Side wall through which a roller cage is clamped into a crane's head. Datum: the mast's axis at the cage's mid-height, x forward.

- Head's side plate: inner face at y = 210, with slots for two M16 bolts at x = 198 and 252.
- Shims, 1 to 3 mm thick, fill the space between side plate and cheek; nominally 2 mm.
- Upper and lower decks: 116 mm apart, starting at x = 160, edges at y = 198.
- Front wall of the cage: rear face at x = 288.
- A roller inside the cage reaches y = 160.5.
- Load: 24.5 kN along x, carried by friction under the bolts, which are tightened to 200 N m from outside.
- 400 a year, workshop use.

There is little room for a spanner behind the cheek, so the cheek itself must be the nut. I use 20 mm S355, which gives an M16 bolt up to 1.25 diameters of thread and leaves 27 mm to the roller.

Two bolts at 200 N m clamp about 125 kN, so 24.5 kN needs friction of 0.2. That is close to what a galvanised shim gives, so the outer face stays free of paint.

The cheek is 128 × 116 mm and fills the space between the decks and up to the front wall. The thickness helps the welding too: the decks cover half of it and leave a 10 mm land for fillets that stay inside the clamp face.

It is a laser-cut rectangle. The two threads, 54 mm apart, are drilled and tapped after welding so that they line up with the slots.

The model, in CadQuery:

```python
"""Cage cheek, lying flat: x runs forward from its rear edge, which is 160 mm ahead of the mast's axis;
y is height from the cage's middle, and z runs through the thickness."""

import cadquery as cq

CAGE_H = 140
CAGE_FRONT = 300
CAGE_REAR = 160
DECK_T = 12
CAGE_GAP = CAGE_H - 2 * DECK_T
FACE_T = 12
CHEEK_T, CHEEK_L = 20, CAGE_FRONT - FACE_T - CAGE_REAR
CAGE_THREAD = 16
SIDE_BOLTS = (198, 252)
thickness = CHEEK_T
hole_d = CAGE_THREAD

result = (
    cq.Workplane("XY")
    .box(CHEEK_L, CAGE_GAP, thickness, centered=(False, True, False))
    .faces(">Z")
    .workplane(origin=(0, 0, thickness))
    .pushPoints([(x - CAGE_REAR, 0) for x in SIDE_BOLTS])
    .hole(hole_d)
)
```
